This shaft carries torque from a gear motor in a sealed housing to a pinion in pool water. Distances run outward from the gearbox flange.

- Gearbox shaft: 8 mm, ends at 20; key DIN 6885 A 3 × 3 × 10 centred at 10.5, its top 5.2 from the axis. The gearbox boss ends at 2.5.
- Ball bearing 608: 23 to 30; inner ring 12.5 mm across at its face.
- Twin-lip seal for an 8 mm shaft: 32.1 to 39.1.
- Pinion: 8 mm bore, 41.5 to 58.5, driven by a 3 × 18 mm cross pin at 43.7 and kept on by a DIN 6799 size 6 clip.
- Room: 22 mm across inboard of the bearing; a wheel web at 68.5.
- 110 rpm both ways; 1.5 N m rated, 3 N m peak. The peak tooth load is 236 N at 50.
- Chlorinated or salt water at 5 m depth; 60,000 a year.

Pool water reaches the outer end, so the shaft is stainless 316, turned from bar. The highest bending is at the bearing: 236 N × 23.5 mm = 5.5 N m. In an 8 mm section that gives 110 MPa, or about 120 MPa with torsion, so the bearing's own bore size is enough.

The inboard end grows to 16 mm, which leaves 2.6 mm of metal outside the keyway. Its blind bore, 8.05 mm, takes the gearbox shaft and keeps water from passing through the middle. The keyway is broached, and a 4 mm cross hole gives the broach somewhere to run out.

An 11.5 mm collar touches only the bearing's inner ring. The journal is plunge-ground after turning, because a turning spiral would pump water under the seal lip. A 3 mm hole takes the cross pin. The clip groove sits 0.1 mm beyond the pinion, and 2.1 mm of shaft remains outside it. The seal can only go on over this end, and sharp edges on the groove and the pin hole could cut its lips. These edges are therefore rounded by 0.2 mm, and polished before the seal passes over them. Of the groove's 1 mm deep wall, 0.8 mm stays flat for the clip to bear on.

The model, in CadQuery:

```python
"""Output shaft. Its journal is plunge-ground, so that no turning spiral pumps water under the seal.

z runs outward from the shaft's inboard end, which lies 4 mm outside the gearbox flange.
Names ending in _X count from the cleaner's middle plane, where the flange is at 128.
"""

import math
import cadquery as cq

PINION_X, PINION_WIDE = 169.5, 17
GEARBOX_X = 128
SHAFT_D = 8
SHAFT_X = 132
SHAFT_HEAD_D = 16
BEARING_X = 151
DRIVE_KEY = (3, 10)
KEYWAY_TO = 5.4
CROSS_PIN, CROSS_PIN_AT = (3, 18), 2.2  # it drives the pinion by a slot in its inner face
GEAR_CLIP, CLIP_GROOVE_WIDE, SHAFT_NOSE = (6, 12, 0.7), 0.8, 3  # DIN 6799 6: groove, outside, thickness
DRIVE_SHAFT = 20

SHAFT_LONG, SHAFT_SHOULDER, SHAFT_BORE_DEEP = PINION_X + PINION_WIDE + SHAFT_NOSE - SHAFT_X, BEARING_X - SHAFT_X, GEARBOX_X + DRIVE_SHAFT + 0.2 - SHAFT_X
SHAFT_BORE, SHAFT_COLLAR_D, CLIP_GROOVE_AT, PIN_HOLE_AT = 8.05, 11.5, SHAFT_LONG - SHAFT_NOSE + 0.1, PINION_X + CROSS_PIN_AT - SHAFT_X
KEYWAY_LONG, RUN_OUT_D = 13.5, 4  # the broach runs out into a hole
EDGE_ROUND = 0.2  # on the pin hole and the clip groove, polished: the seal's lips pass over them

# Revolved from +y, so that the surface's seam misses the cross holes
shaft = (
    cq.Workplane("YZ")
    .polyline([
        (SHAFT_BORE / 2, 0),
        (SHAFT_HEAD_D / 2 - 0.5, 0),
        (SHAFT_HEAD_D / 2, 0.5),
        (SHAFT_HEAD_D / 2, SHAFT_SHOULDER - 0.5),
        (SHAFT_COLLAR_D / 2, SHAFT_SHOULDER - 0.5),
        (SHAFT_COLLAR_D / 2, SHAFT_SHOULDER),
        (SHAFT_D / 2, SHAFT_SHOULDER),
        (SHAFT_D / 2, CLIP_GROOVE_AT),
        (GEAR_CLIP[0] / 2, CLIP_GROOVE_AT),
        (GEAR_CLIP[0] / 2, CLIP_GROOVE_AT + CLIP_GROOVE_WIDE),
        (SHAFT_D / 2, CLIP_GROOVE_AT + CLIP_GROOVE_WIDE),
        (SHAFT_D / 2, SHAFT_LONG - 1),
        (SHAFT_D / 2 - 0.5, SHAFT_LONG),
        (0, SHAFT_LONG),
        (0, SHAFT_BORE_DEEP),
        (SHAFT_BORE / 2, SHAFT_BORE_DEEP),
    ])
    .close()
    .revolve(360, (0, 0, 0), (0, 1, 0))
)

keyway = cq.Workplane("XY").box(KEYWAY_TO, DRIVE_KEY[0], KEYWAY_LONG, centered=(False, True, False))
run_out = cq.Workplane("YZ").moveTo(0, KEYWAY_LONG).circle(RUN_OUT_D / 2).extrude(SHAFT_HEAD_D)
pin_hole = cq.Workplane("YZ", origin=(-SHAFT_D, 0, PIN_HOLE_AT)).circle(CROSS_PIN[0] / 2).extrude(2 * SHAFT_D)
shaft = shaft.cut(keyway).cut(run_out).cut(pin_hole)


def is_under_seal(edge):
    """The rims of the pin hole and the clip groove on the journal's surface."""
    start = edge.startPoint()
    return (
        edge.geomType() != "LINE"
        and PIN_HOLE_AT - CROSS_PIN[0] < start.z < CLIP_GROOVE_AT + CLIP_GROOVE_WIDE + 0.1
        and math.hypot(start.x, start.y) > SHAFT_D / 2 - 0.01
    )


result = shaft.edges().filter(is_under_seal).fillet(EDGE_ROUND)
```
